To lock a hinged instrument arm down on its foot, a hand lever turns this shaft by 70 degrees, and the shaft presses with 0.6 kN on two 3 mm brass tips in a fixed block. It runs across the arm's two plates, whose inner faces lie 12 mm and outer faces 20 mm from the mid-plane, in an 8 mm bore on the lever's side and an 11 mm bore on the other, through which it is put in. The tips lie 2.6 mm from the mid-plane toward the lever and 5.4 away from it, about 5.1 mm from the shaft's axis; the 3.04 mm lever, with an eye of 8.2 mm and 6.2 across flats, starts 20.6 mm out, and 40 N act on it at 32 mm. It must stay locked by itself, and when released leave everything on the block's side of its own axis free, so that the arm can lift; 160 a year, indoors.

Staying locked calls for a shallow cam, so I turn an eccentric of 9.5 mm, only 0.75 mm off centre. At a friction of 0.1 the cam and its journals resist with a radius of about 0.95 mm, more than the throw can ever turn back with.

The eccentric just fits inside the 11 mm journal, so the shaft slides in through that plate. It is 23 mm long between plates 24 mm apart. A flat, cut 0.5 mm beyond the axis, clears the block once the shaft is turned. What is left is about half a disc; even across its weak way, with the supports taken at mid-plate, 0.6 kN bend it at about 160 MPa.

Stainless 303 turns well and needs no coating that would rub off. A 12.5 mm head holds one end. At the other, 6 mm flats carry the 1.3 N m of the lever and stop 0.14 mm short of its face, so an M4 screw clamps it. A hexagon socket in the head holds the shaft meanwhile.

The part in FreeCAD (millimetres):

```python
"""Latch shaft. Along z through the arm; between its two journals lies the eccentric, thrown toward -y, with its flat toward +y."""

import math

import FreeCAD as App
import Part
from FreeCAD import Vector

PITCH = {1.6: 0.35, 2: 0.4, 2.5: 0.45, 3: 0.5, 4: 0.7, 5: 0.8, 6: 1}
LEAD_IN = 0.3
KEY_FLATS, KEY_DEPTH, CHIP_ROOM = 4, 3, 1.5  # a hexagon socket in the head holds the shaft while the lever's screw is tightened
LATCH_D = 8
LATCH_NECK_D = 11
LATCH_HEAD_D = 12.5
LATCH_FLATS = 6
CAM_D = 9.5
CAM_L = 23
CAM_THROW = 0.75
CAM_FLAT = -0.5
LEVER_T = 3.04
LEVER_GAP = 0.6
LATCH_THREAD = 6.5
ARM_W = 40
Z = Vector(0, 0, 1)


def turn(*corners):
    """Revolves an outline of (r, z) about z."""
    points = [Vector(u, 0, v) for u, v in corners]
    face = Part.Face(Part.makePolygon(points + points[:1]))
    return face.revolve(Vector(0, 0, 0), Z, 360)


def slab(x0, x1, y0, y1, z0, z1):
    return Part.makeBox(x1 - x0, y1 - y0, z1 - z0, Vector(x0, y0, z0))


def tapped(way, mouth, size, depth):
    """Blind threads, with the tap drill's run-on below them."""
    thread = Part.makeCylinder(size / 2, depth, mouth, way)
    drill = Part.makeCylinder((size - PITCH[size]) / 2, depth + 2.5 * PITCH[size], mouth, way)
    return thread.fuse(drill)


def key_socket(way, mouth):
    """A broached hexagon, with room for the chips below it."""
    corner = KEY_FLATS / 2 / math.cos(math.radians(30))
    points = [
        mouth + Vector(corner * math.cos(math.radians(60 * i)), corner * math.sin(math.radians(60 * i)), 0)
        for i in range(6)
    ]
    key = Part.Face(Part.makePolygon(points + points[:1])).extrude(way * KEY_DEPTH)
    return Part.makeCylinder((KEY_FLATS + 0.1) / 2, KEY_DEPTH + CHIP_ROOM, mouth, way).fuse(key)


r, neck, head, shoulder = LATCH_D / 2 - 0.02, LATCH_NECK_D / 2 - 0.02, -ARM_W / 2, ARM_W / 2 + LEVER_GAP
end, half = shoulder + LEVER_T - 0.14, CAM_L / 2

shaft = turn((0, head - 1.5), (LATCH_HEAD_D / 2, head - 1.5), (LATCH_HEAD_D / 2, head), (neck, head), (neck, half), (r, half), (r, end - LEAD_IN), (r - LEAD_IN, end), (0, end))

cam = Part.makeCylinder(CAM_D / 2, CAM_L, Vector(0, -CAM_THROW, -half))
cam = cam.cut(slab(-CAM_D, CAM_D, CAM_FLAT, CAM_D, -half - 1, half + 1))
round_cam = Part.makeCylinder(LATCH_HEAD_D, CAM_L, Vector(0, 0, -half)).cut(cam)
shaft = shaft.cut(round_cam)

shaft = shaft.cut(slab(-5, 5, LATCH_FLATS / 2, 5, shoulder, end + 1))
shaft = shaft.cut(slab(-5, 5, -5, -LATCH_FLATS / 2, shoulder, end + 1))
shaft = shaft.cut(tapped(Vector(0, 0, -1), Vector(0, 0, end), 4, LATCH_THREAD))
shaft = shaft.cut(key_socket(Z, Vector(0, 0, head - 1.5)))

result = shaft.removeSplitter()
Part.show(result)
```
